- Presses an ER25 collet into its taper so that it grips the part being measured, and draws it out again when loosened.
- All positions are measured back from the collet's front face.
- Collet: slit spring steel. Its head has a 30° cone, from 20 mm at the front to 25.8 mm at 5 mm. Behind it lies a groove 22 mm across, from 5 to 8.1 mm.
- Holder: external thread M32 x 1.5, from 11.7 to 25.7 mm.
- Users turn the nut with the slot spanner they have for ER25 nuts of 42 mm diameter, put on from the front.
- The grip must hold a 30 N part against the spindle's peak torque of 2.7 N m.
- Collets are changed often, by hand, in a dry laboratory.
- One nut per instrument, 40 a year.

The nut has two jobs on the collet, pushing and pulling. A 30° cone inside its front pushes on the collet's head. Behind it an eccentric lip stands in the collet's groove and pulls the 25.8 mm head out. The lip is 1.5 mm wide in a 3.1 mm groove, with 1 mm of room behind it. So it does not jam while the cone presses: an ER25 collet may close by 1 mm in diameter, and the nut has then moved back on the head by 0.5 / tan 30° = 0.87 mm.

The lip's bore is 26.5 mm wide and lies 1.5 mm off the nut's axis. On one side the lip thus reaches 12.9 - (13.25 - 1.5) = 1.15 mm behind the head, and still 0.65 mm when the collet has closed by 1 mm. It stays 0.75 mm clear of the groove's floor. As the bore is wider than the head, an open collet goes in and out by hand, tilted and moved aside, without having to close.

A concentric lip could be turned in line with cone and thread, but it does not serve for changing collets. With a bore of 25.2 mm it holds the head by only 0.3 mm a side: after 0.6 mm of closing the head slips through and the collet can stay in the taper; and as lip and head meet with square faces, no push by hand frees an open collet from the nut. The price of the eccentric lip is one more cut: its bore is milled from behind, through the thread. The standard ER25 nut, M32 x 1.5 and 42 mm in diameter, has an eccentric lip too, and slots for the same spanner, so it can serve as a spare.

The nut is 20 mm long, which engages 8.3 mm of the holder's thread, over five turns. A 2.5 mm relief ends the thread before the lip.

It is turned from 42CrMo4 and blackened. Six milled slots, 6 mm wide and open to the front, take the spanner. They are 2.5 mm deep and leave 2.25 mm of wall over the relief. The front edge is bevelled to 34 mm.

CAD program (OpenSCAD, mm):

```openscad
// Collet nut. ER25 nut; z = 0 is its front.

$fn = 96;

FAR = 400;  // a cut that runs right through
EDGE = 0.5;  // the relief is so much wider than the thread
ER_THREAD = 32;
ER_NUT_D = 42;
ER_NUT_X = [-57, -37];
ER_LIP_D = 26.5;  // wider than the collet's head, which passes it at a tilt
ER_LIP_OFF = 1.5;  // from the nut's axis
ER_LIP = [-7.1, -5.6];
ER_NUT_RELIEF = 2.5;
ER_HEAD_D = 25.8;
ER_HEAD_Z = -5;
ER_GROOVE_D = 27;
ER_GROOVE = [ER_LIP[1], -4.5];
eps = 0.01;

function size(span) = span[1] - span[0];

// A rectangle between two spans, with its corners rounded.
module oblong(u, v, r) {
    offset(r = r) offset(delta = -r)
        translate([u[0], v[0]]) square([size(u), size(v)]);
}

module pocket(x, y, z, r) {
    translate([0, 0, z[0]])
        linear_extrude(size(z)) oblong(x, y, r);
}

module bore(d, span) {
    translate([0, 0, span[0]]) cylinder(d = d, h = size(span));
}

// Revolves (diameter, z) points about Z; the profile is closed along the axis.
module turn(profile) {
    rotate_extrude()
        polygon(concat(
            [[0, profile[0][1]]],
            [for (p = profile) [p[0] / 2, p[1]]],
            [[0, profile[len(profile) - 1][1]]]
        ));
}

length = size(ER_NUT_X);

difference() {
    turn([[ER_NUT_D - 2, -length], [ER_NUT_D, 1 - length], [ER_NUT_D, -4], [ER_NUT_D - 8, 0]]);
    bore(ER_THREAD, [-length - eps, ER_LIP[0]]);
    bore(ER_THREAD + EDGE, [ER_LIP[0] - ER_NUT_RELIEF, ER_LIP[0]]);
    translate([ER_LIP_OFF, 0, 0])
        bore(ER_LIP_D, [ER_LIP[0] - eps, ER_LIP[1] + eps]);  // the eccentric lip draws the collet out
    bore(ER_GROOVE_D, ER_GROOVE);
    turn([[ER_HEAD_D, ER_HEAD_Z], [20, 0], [20, eps]]);  // 30 degree seat
    for (k = [0:5])
        rotate([0, 0, 60 * k])
            pocket([ER_NUT_D / 2 - 2.5, FAR], [-3, 3], [-11, eps], 1.6);
}
```
